This shaft lifts the moving electrodes of a vacuum capacitor by 36 mm. Heights are from its top face, at the lowest position.

- A fixed guide of 28 mm bore surrounds it from -4.5 to -106 mm.
- Its foot stands in a 28 mm seat at -147.5 mm, joined in a furnace at about 780 °C.
- A drive nut sits on top: body 14.94 mm across and 25 mm long, three M3 screws on a 21.5 mm circle reaching 6 mm down.
- A 10 mm screw passes through the nut, down to -26 mm at the lowest position and -62 mm at the highest.
- A fixed 4.03 mm pin at -8.5 mm, its tip 11.5 mm from the axis, must stop rotation over the whole stroke.
- With the nut off, a 28 mm DIN 471 circlip must land on the ledge at -4.5 mm after 0.5 mm.
- 450 N pull, 2 N·m; it also leads heat to the guide. Air inside.
- 1,000 a year.

Pure copper would lead the heat well but leave soft threads after the furnace. Chromium copper conducts nearly as well and keeps more strength. The shaft is turned from tube, milled, ground to 27.94 mm for a 0.06 mm running fit, and nickel plated against wear.

The bore is 14 mm, which clears the screw, and opens to 15 mm over the top 26 mm for the nut's body. Three M3 threads, 7 mm deep, lie midway in the wall.

The keyway is 4.2 mm wide and open at the top, so the shaft slides past the pin. It runs 48.5 mm down, since the pin reaches -44.5 mm at full lift. At 2 N·m the pin presses on its flank with about 157 N.

The circlip groove starts 2.5 mm below the top and is 1.6 mm wide, which puts the ring's lower face at -4 mm. A 2.5 mm hole lets air escape as the screw enters the bore.

The part in build123d (millimetres):

```python
"""Pull shaft. Its top face is z = 0. It also leads the moving electrode's heat to the guide."""

from math import cos, radians, sin
from build123d import *

PLAY = 0.06
EDGE = 0.5
UPPER_RIM = 182
WELL = 10
UPPER_FACE = UPPER_RIM - WELL
STROKE = 36
CUP_SEAT = 0.5
CUP_Z = 29
GUIDE_BORE = 28
HEAD_H = 4
PULL_D, PULL_BORE = GUIDE_BORE - PLAY, 14
PULL_Z, NUT_Z = CUP_Z - CUP_SEAT, UPPER_FACE + HEAD_H
PULL_H = NUT_Z - PULL_Z
PIN_D = 4
PIN_Z = -4.5
KEYWAY_W, KEYWAY_FLOOR, KEYWAY_L = 4.2, 11, STROKE + HEAD_H - PIN_Z + PIN_D
CLIP_BORE = 26.6
CLIP_GROOVE = 1.6
CLIP_LAND = 2.5
VENT_D = 2.5
PULL_VENT_Z = -32
NUT_BODY = 15
NUT_SEAT = 26
NUT_M = 3
NUT_PCD = 21.5
NUT_DEPTH = 7
NUT_AT = 60
DOME_D = 71
SCREWS = 3
PITCH = {3: 0.5, 4: 0.7, 6: 1}


def polar(r, angle):
    return r * cos(radians(angle)), r * sin(radians(angle))


def bolt_circle(d, start, count=SCREWS):
    return [polar(d / 2, start + 360 * i / count) for i in range(count)]


NUT_HOLES = bolt_circle(NUT_PCD, NUT_AT)


def section(*steps):
    """Half section of a round piece, from steps of (bore, diameter, lower z, upper z)."""
    with BuildSketch() as half:
        for bore, d, low, high in steps:
            with Locations((bore / 2, low)):
                Rectangle((d - bore) / 2, high - low, align=Align.MIN)
    return half.sketch


def corners(sketch, *places):
    """The corners of a half section at places of (diameter, z)."""
    return [sketch.vertices().sort_by_distance((d / 2, z, 0))[0] for d, z in places]


def drill_depth(m, depth):
    return depth + 2 * PITCH[m]


def tapped_hole(m, depth):
    """A blind tapped hole, from z = 0 downward."""
    with BuildPart() as hole:
        with BuildSketch(Plane.XZ):
            add(section((0, m, -depth, 0), (0, m - PITCH[m], -drill_depth(m, depth), 0)))
        revolve()
    return hole.part


def radial_hole(d, z, start=0, way=1):
    """A hole from the radius start out along +x, or along -x."""
    with BuildPart() as hole:
        with BuildSketch(Plane.YZ.offset(way * start)):
            with Locations((0, z)):
                Circle(d / 2)
        extrude(amount=way * DOME_D)
    return hole.part


with BuildPart() as piece:
    with BuildSketch(Plane.XZ) as half:
        add(section((0, PULL_D, -PULL_H, -CLIP_LAND - CLIP_GROOVE), (0, CLIP_BORE, -PULL_H, 0),
                    (0, PULL_D, -CLIP_LAND, 0)))
        chamfer(corners(half, (PULL_D, 0)), EDGE)
    revolve()
    CounterBoreHole(PULL_BORE / 2, NUT_BODY / 2, NUT_SEAT)
    with BuildSketch(Plane.YZ.offset(KEYWAY_FLOOR)):
        SlotOverall(2 * KEYWAY_L, KEYWAY_W, rotation=90)
    extrude(amount=PULL_D, mode=Mode.SUBTRACT)
    add(radial_hole(VENT_D, PULL_VENT_Z), mode=Mode.SUBTRACT)
    with Locations(*NUT_HOLES):
        add(tapped_hole(NUT_M, NUT_DEPTH), mode=Mode.SUBTRACT)

result = piece.part
```
